The shaft of a 6,000 rpm servo motor carries everything that turns. Distances are in mm from its output tip.

- Gearbox, 0 to 22: 9 h6; keyway 3 wide, 1.8 deep, 20 long, open at the tip; M3 end thread.
- Lip seal for 15 mm, 22.5 to 27.5.
- 6002 bearing, 29 to 38, fitted from the tip and held both ways; circlip 15 × 1.
- Rotor core, 47.85 to 77.95: bore 14, inward tab 2.9 wide and 1 deep. A 2.5 mm ring with the same bore lies at each end.
- Brake hub, 82.25 to 92.25: bore 11, key 4 × 4 × 8.
- Brake bore 12, up to 113.8.
- Shim 8 × 14 × 1, then 608 bearing, 114.8 to 121.8.
- Code wheel: bore 7, inner end face at 128.5, clamped against the 608 by an M3 screw. Its 2 mm drive pin lies at 124.5, tip 2.7 from the axis.
- Loads: 200 N sideways at 10; 2.5 N m.
- 30,000 a year.

Two bearings, a seal and all fitted parts must share one axis, so I turn the shaft from C45 bar and grind all seats between centres, on the 60° mouths of the end threads. The seal's track is induction-hardened against wear.

An 18 mm collar is the highest step. The front bearing meets it from the tip; rotor, hub and rear bearing load from the other end, over diameters that only fall: 13.95, 10.96, 10.8, 8.005 and 6.99. The seal track is 14.92, so the bearing passes freely to its 15.01 seat. The 10.8 neck clears the brake by 0.6 all round and gives the shim its shoulder. Ground square into that shoulder, the 8.005 seat would keep a corner radius of about 0.2, and the shim, which has no chamfer, would stand off by about 0.1. So I turn a groove in the seat, right at the shoulder, 0.8 wide and 0.2 deep, for the grinding wheel to run out into.

The shaft ends at 127.5, 1 mm short of the code wheel's end face, so the screw clamps the wheel on the bearing.

The weakest place is the end of the output keyway. As a 7.2 mm round it sees 200 × 10 / 36.6 = 55 MPa in bending. A 0.4 mm fillet eases the step behind it.

The model, in build123d:

```python
"""Shaft. The tip is z = 0, the inner end is z = -127.5, and the keyways face +x."""

import math
from build123d import *

FACE_Z = 119  # from the motor's foot, its end away from the tip, to its mounting face
PILOT_H = 3
LEAD_IN = 0.3
PITCH = {2: 0.4, 2.5: 0.45, 3: 0.5}
DRILL_POINT = 140
SHIELD_L = 26
SEAL_W = 5
SEAL_SUNK = 0.5
SEAL_TRACK_D = 14.92  # 15 h11: the front bearing passes over it freely
LAND_T = 1.5
FRONT_BEARING = (15, 32, 9)
SHAFT_CLIP_GROOVE = 14.3
SHAFT_CLIP_SLOT = 1.1
SEAL_FLOOR = PILOT_H - SEAL_SUNK - SEAL_W
BEARING_TOP = SEAL_FLOOR - LAND_T
BEARING_FOOT = BEARING_TOP - FRONT_BEARING[2]
SHEET = 0.35
STATOR_SHEETS = 68
END_SHEETS = 9
STACK_SHEETS = STATOR_SHEETS + 2 * END_SHEETS
STACK_L = STACK_SHEETS * SHEET
STATOR_TOP = FACE_Z - SHIELD_L
STACK_TOP = STATOR_TOP + END_SHEETS * SHEET
STACK_FOOT = STACK_TOP - STACK_L
HOUSING_TOP = STATOR_TOP - STATOR_SHEETS * SHEET
BALANCE_T = 2.5
CORE_KEYWAY_DEPTH = 1.2
HOUSING_L = 50
REAR_BEARING = (8, 22, 7)  # 608
SHIM = (8, 14, 1)  # DIN 988; picked from 0.5 to 1.5 to suit the stack, it sets the bearing's preload and the encoder's gap
BACK_Z = HOUSING_TOP - HOUSING_L
HUB_L = 10
HUB_BORE = 11
HUB_KEY_W = 4
HUB_KEY_L = 8
HUB_KEY_DEPTH = 2.5
WAVE_H = 1.2
CARRIER_SPIGOT = 1.8
CODE_HUB_L = 9.2
CODE_HUB_BORE = 7
CODE_HUB_WEB = 2.5
HUB_PIN_DROP = 2.7
STUB_KEYWAY = (2.03, 1)
WAVE_Z = BACK_Z + CARRIER_SPIGOT
REAR_BEARING_Z = WAVE_Z + WAVE_H
SHAFT_OUT, OUTPUT_D, TIP_CHAMFER, STEP_CHAMFER, ROOT_R = 25, 9, 0.4, 0.5, 0.4
KEY_W = 3
KEYWAY_L = 20
KEYWAY_DEPTH = 1.8
END_CSK, END_THREAD = 3.7, 8
STEP_LEAD_INS = {"neck": 0.1, "rear seat": 0.5}  # where they aren't LEAD_IN; the rear bearing's shoulder stays flat out to 10.6
TIP_Z = FACE_Z + SHAFT_OUT
COLLAR_FOOT = STACK_TOP + BALANCE_T
HUB_TOP = STACK_FOOT - BALANCE_T - 1.8
CODE_HUB_FOOT = REAR_BEARING_Z - CODE_HUB_L
STEPS = {  # diameter, and the height above the motor's foot at which it ends
    "output": (OUTPUT_D, FACE_Z + PILOT_H),
    "seal track": (SEAL_TRACK_D, FACE_Z + BEARING_TOP + SHAFT_CLIP_SLOT),
    "clip groove": (SHAFT_CLIP_GROOVE, FACE_Z + BEARING_TOP),
    "front seat": (15.01, FACE_Z + BEARING_FOOT),
    "collar": (18, COLLAR_FOOT),
    "core seat": (13.95, HUB_TOP),
    "hub seat": (10.96, HUB_TOP - HUB_L - 1),
    "neck": (10.8, REAR_BEARING_Z + REAR_BEARING[2] + SHIM[2]),
    "grinding groove": (7.6, REAR_BEARING_Z + REAR_BEARING[2] + SHIM[2] - 0.8),  # lets the shim lie flat on the neck's shoulder
    "rear seat": (8.005, REAR_BEARING_Z + 0.5),
    "stub": (6.99, CODE_HUB_FOOT + CODE_HUB_WEB + 1),
}
SHAFT_L = TIP_Z - STEPS["stub"][1]
DOWN = (Align.CENTER, Align.CENTER, Align.MAX)


def tan(angle):
    return math.tan(math.radians(angle))


def section(*points):
    """Half a section (radius, height), to revolve about z."""
    with BuildSketch(Plane.XZ) as half:
        with BuildLine():
            Polyline(*points, close=True)
        make_face()
    return half.sketch


def drilled(d, depth):
    """A blind hole from z = 0 down, with the drill's point."""
    with BuildPart() as hole:
        revolve(section((0, 0), (d / 2, 0), (d / 2, -depth), (0, -depth - d / 2 / tan(DRILL_POINT / 2))), Axis.Z)
    return hole.part


def tapped(d, depth):
    """A blind thread from z = 0 down, drilled two pitches deeper."""
    with BuildPart() as hole:
        add(drilled(d - PITCH[d], depth + 2 * PITCH[d]))
        Cylinder(d / 2, depth, align=DOWN)
    return hole.part


def shaft_outline():
    """(radius, z) from the tip, at z = 0, to the stub's end; each step down behind the collar has a lead-in on its free side."""
    names, points, top = list(STEPS), [], 0
    for k, name in enumerate(names):
        r, foot = STEPS[name][0] / 2, STEPS[name][1] - TIP_Z
        front = {"output": TIP_CHAMFER, "seal track": STEP_CHAMFER}.get(name, 0)
        below = STEPS[names[k + 1]][0] / 2 if k + 1 < len(names) else 0
        rear = max(0, min(STEP_LEAD_INS.get(name, LEAD_IN), r - below)) if k > names.index("collar") else 0
        points += [(r - front, top), (r, top - front), (r, foot + rear), (r - rear, foot)]
        top = foot
    return list(dict.fromkeys((round(r, 3), round(z, 3)) for r, z in points))


KEYWAYS = {  # width, surface diameter, depth, and the centres of the two round ends
    "output": (KEY_W, OUTPUT_D, KEYWAY_DEPTH, KEY_W, KEY_W / 2 - KEYWAY_L),
    "rotor core": (KEY_W, STEPS["core seat"][0], CORE_KEYWAY_DEPTH, STACK_TOP + KEY_W / 6 - TIP_Z, HUB_TOP - KEY_W / 2 - TIP_Z),
    "brake hub": (HUB_KEY_W, HUB_BORE, HUB_KEY_DEPTH, HUB_TOP - (HUB_L - HUB_KEY_L + HUB_KEY_W) / 2 - TIP_Z, HUB_TOP - (HUB_L + HUB_KEY_L - HUB_KEY_W) / 2 - TIP_Z),
    "code wheel": (STUB_KEYWAY[0], CODE_HUB_BORE, STUB_KEYWAY[1], REAR_BEARING_Z - HUB_PIN_DROP + 1 - TIP_Z, -SHAFT_L - 1),
}

with BuildPart() as shaft:
    revolve(section((0, 0), *shaft_outline(), (0, -SHAFT_L)), Axis.Z)
    root = shaft.edges().filter_by(GeomType.CIRCLE).filter_by_position(Axis.Z, PILOT_H - SHAFT_OUT - 0.01, PILOT_H - SHAFT_OUT + 0.01)
    fillet(root.sort_by(SortBy.RADIUS)[0], ROOT_R)
    for width, d, depth, upper, lower in KEYWAYS.values():
        with BuildSketch(Plane.YZ.offset(d / 2 - depth)):
            with Locations((0, (upper + lower) / 2)):
                SlotCenterToCenter(upper - lower, width, rotation=90)
        extrude(amount=5, mode=Mode.SUBTRACT)
    with Locations(Location(), Location((0, 0, -SHAFT_L), (180, 0, 0))):  # the 60 degree mouths serve as centres
        add(tapped(3, END_THREAD), mode=Mode.SUBTRACT)
        Cone(0, END_CSK / 2, END_CSK / 2 / tan(30), align=DOWN, mode=Mode.SUBTRACT)

result = shaft.part
```
